A sealed capacitor body holding 2.8 litres is pumped through one port, baked at 400 °C and then closed for good while still on the pump. This part is that port.

- It is brazed into a pocket 8.1 mm in diameter and 4 mm deep in a copper wall. A 6 mm hole continues from the pocket's floor into the vacuum.
- After closing, whatever stands out of the wall must fit under a protective cap 14 mm in bore and 11.5 mm deep inside.
- Closing must need no flame, filler or valve, and must hold high vacuum for the product's life.
- The only load is air pressure.

Soft, clean copper welds to itself when squeezed hard enough, so an OFHC copper tube can be its own valve. It is cut from 8 x 1 mm stock, brazed in open and pinched shut on the pump stand.

The 6 mm bore matches the hole behind it, and the tube's end seats on the pocket's floor. Flattening makes the tube wider: half the mean circumference plus one wall is 11 + 1 = 12 mm, which clears the 14 mm cap. A flat pinch 2 mm thick would be two 1 mm walls laid together with no squeeze at all, and copper must lose about half its thickness or more before it welds, so it would leak. The pinch is therefore a wedge, 2 mm long: jaws rounded to a 2 mm radius squeeze those 2 mm down to an edge of 0.1 mm or less, until the tube parts. So the tube is brazed in long enough to reach the pump, and the jaws leave 11 mm of it standing out. The squeezed edge is drawn 12 mm wide; it spreads a little beyond that and must stay under the cap's 14 mm.

Over the next 8 mm the tube returns to round, and 5 mm of round tube remains. Four of those sit in the pocket, so 11 mm stands out, under the cap's 11.5 mm.

The part in CadQuery (millimetres):

```python
"""Pump tube. Pinched shut once the body is pumped out.

z = 0 is the pinched end; the open end, at z = 15, seats on the pocket's floor.
"""

from math import pi
import cadquery as cq

SLIP = 0.05
PUMP_D = 8
PUMP_WALL = 1
PUMP_H = 15
PINCH_H = 2
PINCH_EDGE = 0.1  # at most, where the tube parts
JAW_R = 2

width, round_z = pi * (PUMP_D - PUMP_WALL) / 2 + PUMP_WALL, PINCH_H + PUMP_D

outside = (
    cq.Workplane("XY", origin=(0, 0, PINCH_H))
    .slot2D(width, 2 * PUMP_WALL, 90)
    .workplane(offset=round_z - PINCH_H)
    .circle(PUMP_D / 2)
    .loft()
)
inside = (
    cq.Workplane("XY", origin=(0, 0, PINCH_H))
    .slot2D(width - 2 * PUMP_WALL, SLIP, 90)
    .workplane(offset=round_z - PINCH_H)
    .circle(PUMP_D / 2 - PUMP_WALL)
    .loft()
)
# Two rounded jaws squeeze the walls into a wedge, so that they weld
jaw = cq.Workplane("XZ", origin=(JAW_R + PINCH_EDGE / 2, width, 0)).circle(JAW_R).extrude(2 * width)
pinch = (
    cq.Workplane("XY")
    .slot2D(width, 2 * PUMP_WALL, 90)
    .extrude(PINCH_H)
    .cut(jaw)
    .cut(jaw.mirror("YZ"))
)
ring = (
    cq.Workplane("XY", origin=(0, 0, round_z))
    .circle(PUMP_D / 2)
    .circle(PUMP_D / 2 - PUMP_WALL)
    .extrude(PUMP_H - round_z)
)

result = outside.cut(inside).union(pinch).union(ring)
```
